Floor piece of a wall box for six network jacks; 50,000 a year, dry indoors, UL 94V-0. Datum: centre of mounting face, y rearward, z up, mm.

Cover: 170x110 outside, 2 thick, 1° taper, rim at z 2.5; 0.25 beads at z 15, both ends, y ±40, each over a 7x1.5 pry notch in the rim; 40x1.5 tongues down to z 0 at both ends (y 14) and rear centre; front cut-out 150.1 wide, 27.8 high. Its 3.5x15 screw enters at (-32.5, 33), head seat z 34, boss underside z 32.

Three jack plates drop in at x 0 and ±49: flange 46x25.5x2, front y -52.35, centre z 16.25; frame 42.8x22.5 behind, with wedges down to z 4.1 from y -48.05 and bars down to z 2.8 from y -44.25; 5-wide catch shelf, top z 17, back y -42.65. Each takes 50 N push or pull; jacks reach y -22, underside z 6.5.

Six 6 mm cables enter from behind or at the tongues, get tied, and coil one turn each at 24 radius or more. Fixing: two #6 screws 83.3 apart, or tape.

Rigid PVC reaches V-0 cheaply, and 50,000 a year pays for an injection mould. Every barb, coil tab and tie bridge has an opening below it, so two halves open straight.

On the 2.5 mm floor, two front walls joined by 1.6 mm webs form 2.3 mm grooves for the flanges. Push bears on the rear wall, pull on the front one.

Four end hooks stand 0.3 mm into the line of the cover's wall, so they take the beads' whole depth. Passing one bends a hook 0.55 mm: 1.5 x 2.2 x 0.55 / 12.7² = 1.1% strain. Three narrower hooks overlap the plates' shelves by 0.8 mm.

Two rings of posts, 26 mm in radius, leave 18.1 mm under their tabs, for three cables each. A 30 mm hole admits cable from behind.

Crossed 4 mm keyhole slots allow levelling. Ribs 6 mm high stiffen the floor from the screws to 20 mm in front; from there to the ports, 52 mm in front, it has only a ridge 1 mm high and 12 mm wide, 3 mm below the jacks, and the last 20 mm are plain floor, 1.9 mm thick over the tape pocket. The post gives the cover screw 10.3 mm of grip.

CAD program (build123d, mm):

```python
"""Base."""

from math import radians, tan
from build123d import *

LENGTH, DEPTH, HEIGHT = 170, 110, 37
WALL, EDGE_R, FLOOR = 2, 2.5, 2.5
TAPER, DRAFT = 1, 0.6  # degrees, on walls and on slender features
SLIP, PLAY, GAP = 0.15, 0.2, 0.3  # a side: flange in its groove, small pieces, cover to base
PANEL_H = 0.5
TOP = HEIGHT - PANEL_H
FRONT = -DEPTH / 2
FASCIA_L, FASCIA_TOP, FASCIA_R, FASCIA_T = 149.5, 27.5, 2.5, 2.5  # the base's front wall
OPENING_W, SILL, BEVEL = 41, 5, 0.8  # its three windows
BACK_WALL = 1.8
WEB = 1.6
PLATE_DEPTH = 9.7
PLATES, PLATE_PITCH = 3, 49
FLANGE_T = 2
FRAME_W = 42.8
FRAME_H = 22.5
PLATE_Y, PLATE_Z = FRONT + FASCIA_T + SLIP, SILL + FRAME_H / 2
GROOVE_BACK = PLATE_Y + FLANGE_T + SLIP
ENTRY_Y, TONGUE_W = 14, 40
ENTRIES = [Location((LENGTH / 2, ENTRY_Y), 0), Location((-LENGTH / 2, ENTRY_Y), 180), Location((0, DEPTH / 2), 90)]
BREAKOUTS = [(22, 15, 1.3), (29.5, 18, 1.4), (41, 21, 1.5)]  # the cover's break-out panels: width, height, thickness; the last thickness is that of its tongues
BRIDGE_IN, BRIDGE_L, BRIDGE_GAP, BRIDGE_WALL, TIE_SLOT_L, TIE_SLOT_W = 8, 8, 1.5, 1.5, 12, 4
LATCH_Y = 40
LATCHES = [Location((side * LENGTH / 2, y), 90 - side * 90) for side in (1, -1) for y in (-LATCH_Y, LATCH_Y)]
BEAD_Z = 15
BEAD_D = 0.25
BEAD_SLOPE = 40  # degrees from the level: a blade twisted in the notch cams the hook off it
BEAD_IN = WALL + BEAD_Z * tan(radians(TAPER))
GUIDE_L, GUIDE_H, GUIDE_T = 6, 6, 2  # corners that lead the cover to its seat
PRELOAD = 0.3  # the four are moulded so far into the cover's wall: they press on it, and always take the bead's whole depth
SHELF_Z, OVERLAP = 17, 0.8
LAND, LEAD_H, LEAD_IN, CORE_W = 0.5, 3, 25, 2.3  # a barb's tip, the height and angle of its ramp, the opening under it
COVER_HOOK = dict(width=8, thickness=2.2, reach=2, height=BEAD_Z + BEAD_D * tan(radians(BEAD_SLOPE)), slope=BEAD_SLOPE)
PLATE_HOOK = dict(width=4.4, thickness=2.2, reach=1.3, height=SHELF_Z + GAP, slope=20)
COVER_BARBS = [place * Pos(PRELOAD - BEAD_IN, 0) for place in LATCHES]
PLATE_BARBS = [place * Location((0, PLATE_Y + PLATE_DEPTH - OVERLAP), -90) for place in GridLocations(PLATE_PITCH, 0, PLATES, 1)]
HOOKS = [(COVER_HOOK, COVER_BARBS), (PLATE_HOOK, PLATE_BARBS)]
SCREW_AT = (-32.5, 33)
SCREW_PITCH = 25.4 / 32
WELL_DEPTH = 3
SEAT_Z = HEIGHT - WELL_DEPTH
POST_TOP = SEAT_Z - WALL
POST_D, POST_CORE_D, PILOT_D, PILOT_L, CLEAR_D = 7.6, 4.6, 2.8, 11, 4
RIDGE_Y, RIDGE_W, RIDGE_L, RIDGE_H = -22.3, 12, 151, 1  # leaves 3 mm under the jacks
COIL_X, COIL_Y, COIL_R, COIL_T, COIL_ANGLE = 40, 12, 26, 2.4, 13  # two rings of posts for spare cable
COIL_POSTS = [Location((x, COIL_Y), angle) for x in (-COIL_X, COIL_X) for angle in range(45, 360, 90)]
COIL_TOP, COIL_TIP, COIL_TIP_R, TAB_ANGLE = 23, 35.5, 1.5, 9  # three turns of 6 mm cable fit under the tabs
COIL_GAP, COIL_ROOT_R = 0.5, 0.8  # of the opening under each tab
POCKET_D, RIM, FLOOR_RIB, RIB_IN = 0.6, 3.8, 1.5, 10.5
BAND_FROM, BAND_TO = -19, 16  # the floor has its full thickness from the ridge to behind the mounting screws
SPINE_L, SPINE_H, SPINE_T, SPINE_RAMP = 48, 6, 1.8, 30  # a rib from the ridge past each keyhole, clear of the coil posts
SPINES = [Location((-43, 4, FLOOR)), Location((29.4, 4, FLOOR), 9)]
HOLE_D = 30
EYE_D, KEY_W, KEY_L = 7.6, 4, 12  # for #6 screws at the 83.3 mm of a single-gang box
KEYHOLES = [Location((35, 0), 0), Location((-36.6, 9.3), -90)]
STANDING = (Align.CENTER, Align.CENTER, Align.MIN)
FROM_X, FROM_Y = (Align.MIN, Align.CENTER), (Align.CENTER, Align.MIN)


def lean(z, angle=TAPER):
    """How far a drafted wall has moved in at height z."""
    return z * tan(radians(angle))


def rounded_box(inset, height, radius):
    """The tapered form that base and cover share, outside or inside."""
    with BuildPart() as body:
        with BuildSketch():
            Rectangle(LENGTH - 2 * inset, DEPTH - 2 * inset)
        extrude(amount=height, taper=TAPER)
        fillet(body.edges().filter_by(lambda edge: edge.center().Z > 0), radius)
    return body.part


def fascia(gap=0):
    """The outline of the base's front wall; with a gap it is the cover's cut-out."""
    with BuildPart() as block:
        with BuildSketch(Plane.XZ.offset(-FRONT)) as face:
            Trapezoid(FASCIA_L + 2 * gap, FASCIA_TOP + gap, 90 - TAPER, align=FROM_Y)
            fillet(face.vertices().group_by(Axis.Y)[-1], FASCIA_R + gap)
        extrude(amount=PLATE_DEPTH, both=True)
    return block.part


def window_bevels():
    """The bevel round each window, which runs across base and cover."""
    wall = Plane((0, FRONT + lean(PLATE_Z), PLATE_Z + GAP / 2), x_dir=(1, 0, 0), z_dir=(0, 1, -lean(1)))
    with BuildPart() as bevels:
        with BuildSketch(wall.offset(-BEVEL)):
            with GridLocations(PLATE_PITCH, 0, PLATES, 1):
                Rectangle(OPENING_W + 4 * BEVEL, FRAME_H + GAP + 4 * BEVEL)
        extrude(amount=3 * BEVEL, taper=45)
    return bevels.part


def coil_tab(angle, tip):
    """The triangular tab of a coil post, or the opening under it, about the coil's centre."""
    corner = Vector(COIL_R - PLAY, 0).rotate(Axis.Z, angle)
    with BuildSketch() as tab:
        Polygon((corner.X, -corner.Y), (tip, 0), corner, align=None)
        fillet(tab.vertices().sort_by(Axis.X)[-1], COIL_TIP_R)
    return tab.sketch


def hook(width, thickness, reach, height, slope):
    """A spring hook whose barb points along x and ends on x = 0, and the opening through the floor under that barb."""
    with BuildPart() as body:
        with BuildSketch(Plane.XY.offset(FLOOR)):
            with Locations((-reach - thickness, 0)):
                Rectangle(thickness + reach + lean(height - FLOOR, DRAFT), width, align=FROM_X)
        extrude(amount=height + LAND + LEAD_H - FLOOR, taper=DRAFT)
        split(bisect_by=Plane((0, 0, height + LAND)).rotated((0, 90 - LEAD_IN, 0)), keep=Keep.BOTTOM)
    with BuildPart() as opening:
        with BuildSketch():
            with Locations((-reach, 0)):
                Rectangle(CORE_W, width + 2 * PLAY, align=FROM_X)
        extrude(amount=height + LAND, taper=DRAFT)
        split(bisect_by=Plane((0, 0, height)).rotated((0, -slope, 0)), keep=Keep.BOTTOM)
    return body.part, opening.part


def base_underside():
    """All that is hollowed out of the base from below."""
    with BuildPart() as tab_opening:
        with BuildSketch():
            add(coil_tab(COIL_ANGLE, COIL_TIP + COIL_GAP))
            Circle(COIL_R + PLAY, mode=Mode.SUBTRACT)
        extrude(amount=COIL_TOP - COIL_T, taper=DRAFT)
        fillet(tab_opening.edges().sort_by(Axis.X)[:2], COIL_ROOT_R)

    with BuildPart() as hollow:
        # shallow pockets between the rim, the rear rib and the band; the two large ones take the mounting tapes
        with BuildSketch():
            Rectangle(LENGTH - 2 * RIB_IN, DEPTH - 2 * RIM)
            with Locations((0, DEPTH / 2 - RIB_IN)):
                Rectangle(LENGTH, FLOOR_RIB, mode=Mode.SUBTRACT)
            with Locations((0, BAND_FROM)):
                Rectangle(LENGTH, BAND_TO - BAND_FROM, align=FROM_Y, mode=Mode.SUBTRACT)
            with Locations(ENTRIES[-1]):
                Rectangle(2 * RIB_IN, 2 * TIE_SLOT_L, mode=Mode.SUBTRACT)
        extrude(amount=POCKET_D)
        # core of the screw post
        with BuildSketch():
            with Locations(SCREW_AT):
                Circle(POST_CORE_D / 2)
        extrude(amount=POST_TOP - PILOT_L, taper=DRAFT)
        # openings under the coil tabs, the tie bridges and the barbs
        with Locations(*COIL_POSTS):
            add(tab_opening.part)
        with BuildSketch():
            with Locations(*ENTRIES), Locations((-BRIDGE_IN, 0)):
                Rectangle(TIE_SLOT_W, TIE_SLOT_L)
        extrude(amount=FLOOR + BRIDGE_GAP, taper=TAPER)
        for sizes, places in HOOKS:
            _, opening = hook(**sizes)
            with Locations(*places):
                add(opening)
    return hollow.part


with BuildPart() as coil_post:
    with BuildSketch(Plane.XY.offset(FLOOR)):
        SlotArc(CenterArc((0, 0), COIL_R - COIL_T / 2, -COIL_ANGLE, 2 * COIL_ANGLE, mode=Mode.PRIVATE), COIL_T)
        add(coil_tab(TAB_ANGLE, COIL_TIP))
    extrude(amount=COIL_TOP - FLOOR, taper=DRAFT)

with BuildPart() as guides:
    inset = WALL + lean(FLOOR) + PLAY
    with BuildSketch(Plane.XY.offset(FLOOR)):
        RectangleRounded(LENGTH - 2 * inset, DEPTH - 2 * inset, WALL)
    extrude(amount=GUIDE_H / 2, taper=TAPER)
    extrude(guides.faces().sort_by(Axis.Z)[-1], amount=GUIDE_H / 2, taper=LEAD_IN)
    with BuildSketch(Plane.XY.offset(FLOOR)):
        Rectangle(LENGTH - 2 * (inset + GUIDE_T), DEPTH - 2 * (inset + GUIDE_T))
        Rectangle(LENGTH - 2 * (inset + GUIDE_L), DEPTH)
        Rectangle(LENGTH, DEPTH - 2 * (inset + GUIDE_L))
    extrude(amount=GUIDE_H, taper=-DRAFT, mode=Mode.SUBTRACT)

with BuildPart() as spine:
    with BuildSketch(Plane.YZ):
        Trapezoid(SPINE_L, SPINE_H, SPINE_RAMP, align=FROM_Y)
    extrude(amount=SPINE_T / 2, both=True)
    draft(spine.faces().filter_by(Axis.X), Plane.XY, TAPER)

with BuildPart() as base:
    # front wall and floor
    with BuildSketch():
        with Locations((0, GROOVE_BACK + BACK_WALL)):
            Rectangle(LENGTH, PLATE_DEPTH, align=(Align.CENTER, Align.MAX))
    extrude(amount=TOP, taper=DRAFT)
    add(fascia(), mode=Mode.INTERSECT)
    Box(LENGTH, DEPTH, FLOOR, align=STANDING)
    add(rounded_box(0, TOP, EDGE_R), mode=Mode.INTERSECT)
    # a groove for each plate's flange, with a window in front and a slot for its frame behind, which has its play at the sill
    with BuildSketch(Plane.XY.offset(FLOOR)):
        with Locations((0, PLATE_Y + FLANGE_T / 2)), GridLocations(PLATE_PITCH, 0, PLATES, 1):
            Rectangle(PLATE_PITCH - WEB, FLANGE_T + 2 * SLIP)
    extrude(amount=FASCIA_TOP, taper=-DRAFT, mode=Mode.SUBTRACT)
    for width, way in ((OPENING_W, 1), (FRAME_W + 2 * (PLAY + lean(FASCIA_TOP, DRAFT)), -1)):
        with BuildSketch(Plane.XZ.offset(-PLATE_Y - FLANGE_T / 2)):
            with Locations((0, SILL)), GridLocations(PLATE_PITCH, 0, PLATES, 1):
                Trapezoid(width, FASCIA_TOP, 90 + DRAFT, align=FROM_Y)
        extrude(amount=way * PLATE_DEPTH, mode=Mode.SUBTRACT)
    add(window_bevels(), mode=Mode.SUBTRACT)
    # ridge under the jacks, and the ribs that tie it to the mounting screws
    with BuildSketch(Plane.XY.offset(FLOOR)):
        with Locations((0, RIDGE_Y)):
            Rectangle(RIDGE_L, RIDGE_W)
    extrude(amount=RIDGE_H, taper=TAPER)
    with Locations(*SPINES):
        add(spine.part)
    # corner guides, coil posts, hooks and tie bridges
    add(guides.part)
    with Locations(*COIL_POSTS):
        add(coil_post.part)
    for sizes, places in HOOKS:
        body, _ = hook(**sizes)
        with Locations(*places):
            add(body)
    with BuildSketch(Plane.XY.offset(FLOOR)):
        with Locations(*ENTRIES), Locations((-BRIDGE_IN, 0)):
            Rectangle(TIE_SLOT_W + 2 * BRIDGE_WALL, BRIDGE_L)
    extrude(amount=BRIDGE_GAP + BRIDGE_WALL, taper=TAPER)
    # screw post, braced by a web to the coil post beside it
    with BuildSketch(Plane.XY.offset(FLOOR)):
        with Locations(SCREW_AT):
            Rectangle(POST_D / 2 + WALL, WEB, align=FROM_X)
    extrude(amount=COIL_TOP - COIL_T - FLOOR, taper=DRAFT)
    with BuildSketch(Plane.XY.offset(FLOOR)):
        with Locations(SCREW_AT):
            Circle(POST_D / 2)
    extrude(amount=POST_TOP - FLOOR, taper=DRAFT)
    with Locations((*SCREW_AT, POST_TOP - PILOT_L / 2)):
        slope = lean(PILOT_L / 2, DRAFT)
        Cone(PILOT_D / 2 - slope, PILOT_D / 2 + slope, PILOT_L, mode=Mode.SUBTRACT)
    with Locations((*SCREW_AT, POST_TOP)):
        CounterSinkHole(PILOT_D / 2, CLEAR_D / 2, depth=SCREW_PITCH)
    add(base_underside(), mode=Mode.SUBTRACT)
    # cable hole, keyholes and notches for the cover's tongues
    with BuildSketch():
        Circle(HOLE_D / 2)
        with Locations(*KEYHOLES):
            Circle(EYE_D / 2)
            SlotCenterPoint((KEY_L / 2, 0), (KEY_L, 0), KEY_W)
        with Locations(*ENTRIES):
            Rectangle(2 * (BREAKOUTS[-1][2] + GAP), TONGUE_W + 2 * GAP)
    extrude(amount=FLOOR, mode=Mode.SUBTRACT)

result = base.part
```
